A robot's forearm is an extruded box tube, 19 × 64 mm inside with 3 mm walls. Its end is clamped flat against a solid neck on the elbow by four M6 screws. Design what goes inside the tube there, so that the clamping force does not crush it.

From the elbow's axis: the tube starts at 62 mm, the neck ends at 135 mm, and the screws stand at 80 and 122 mm, ±20 mm from the tube's centreline. Their heads, 10.5 mm across, pass through holes in the tube's outer wall. The joint carries 70 N m. Cables enter the tube from 150 mm on.

The tube comes raw from the extruder, with its usual tolerances. Yearly need: 60.

The screws should squeeze one tube wall against the neck and leave the other wall alone. So their heads bear on this plug, not on the tube, and the plug presses the inner wall onto the elbow.

I mill it from 6061-T6 and leave it uncoated, since it sits inside. It is 18.5 mm thick and 63.2 mm wide. That leaves 0.5 and 0.8 mm of play in the raw extrusion, and the play does no harm because only one wall is clamped. Its four corners in plan have a 3 mm radius.

It runs from 63 to 135 mm, as far as the neck behind it, so the clamped wall is backed on both sides and the cables stay clear.

The four holes are 6.6 mm. A 30 mm hole between them takes out about 35 g and still leaves 10.7 mm of metal to each screw hole.

The model, in OpenSCAD:

```openscad
// Forearm plug. The screws' heads pass the tube's outer wall and bear on it; it clamps the inner wall to the elbow's neck.

$fn = 96;

CLEARANCE_M6 = 6.6;
FORE_TUBE = [25, 70];
FORE_WALL = 3;
FORE_START = 62;
NECK_L = 135;
FORE_PLAY = [0.5, 0.8];  // of the plug in the raw extrusion, in thickness and in width; it is screwed against one wall only
FORE_ROOT_SCREWS = [for (s = [80, 122], z = [-20, 20]) [s, z]];
eps = 0.01;

FORE_ROOM = [FORE_TUBE[0] - 2 * FORE_WALL, FORE_TUBE[1] - 2 * FORE_WALL];
PLUG_T = FORE_ROOM[0] - FORE_PLAY[0];
PLUG_W = FORE_ROOM[1] - FORE_PLAY[1];

module oblong(xs, ys, radius) {
    offset(r = radius)
        offset(delta = -radius)
            translate([xs[0], ys[0]])
                square([xs[1] - xs[0], ys[1] - ys[0]]);
}

// Round through holes, from z = 0 up to the given depth.
module holes(points, diameter, depth) {
    for (p = points)
        translate([p[0], p[1], -eps])
            cylinder(d = diameter, h = depth + 2 * eps);
}

module plug() {
    difference() {
        linear_extrude(PLUG_T)
            oblong([FORE_START + 1, NECK_L], [-PLUG_W / 2, PLUG_W / 2], 3);
        holes(FORE_ROOT_SCREWS, CLEARANCE_M6, PLUG_T);
        holes([[101, 0]], 30, PLUG_T);
    }
}

plug();
```
